To climb into a rolling test seat, the subject puts one foot on a step at its left side, which must carry 1.2 kN at a point 330 mm below, 232 mm forward of and 136 mm outward from the centre of the step's upper end. The fixing there is an upright steel flat, 30 mm wide, which reaches 47.5 mm down from the step's upper end and to whose outer face the step is welded. On the way down the step has to pass the seat's deck, whose edge is 5.5 mm inside the axis of the step's upper end, and a shock absorber's mounting, which reaches 22.5 mm outside it; two a year, in a dry room.

One tube bent in a single piece can hang, reach forward and turn out as a footrest, with no joint except the weld at the top.

The fixing sees the worst bending. The foot is √(232² + 136²) = 269 mm away from it, so the moment is 323 N m. A 25 x 4 mm tube has a section modulus of 1,206 mm³, which gives 268 N/mm². S235 would yield, so the tube is S355, with a margin of 1.3.

The top runs straight for 47 mm along the flat to give the weld its length. Then the tube steps out by 57 mm. Its inner side passes the absorber's mounting with 22 mm to spare, and the deck with more. From there it drops, runs 232 mm forward and turns outward for the foot.

Every bend has a radius of 50 mm, twice the diameter, so one set of bending tools makes them all. The tube is powder coated after welding.

CAD program (CadQuery, mm):

```python
"""Left peg."""

import cadquery as cq

PEG_TUBE = (25, 4, 50)
PEG_PATH = [(0, 0, 0), (0, 0, -62), (57, 0, -150), (57, 0, -330), (57, -232, -330), (215, -232, -330)]


def bent_tube(points, d, wall, radius):
    path = cq.Wire.makePolygon([cq.Vector(*p) for p in points]).fillet(radius)
    section = cq.Plane(origin=points[0], normal=cq.Vector(*points[1]) - cq.Vector(*points[0]))
    return cq.Workplane(section).circle(d / 2).circle(d / 2 - wall).sweep(path)


def peg_path(side):
    return [(side * x, y, z) for x, y, z in PEG_PATH]


side = 1

peg = bent_tube(peg_path(side), *PEG_TUBE)

result = peg
```
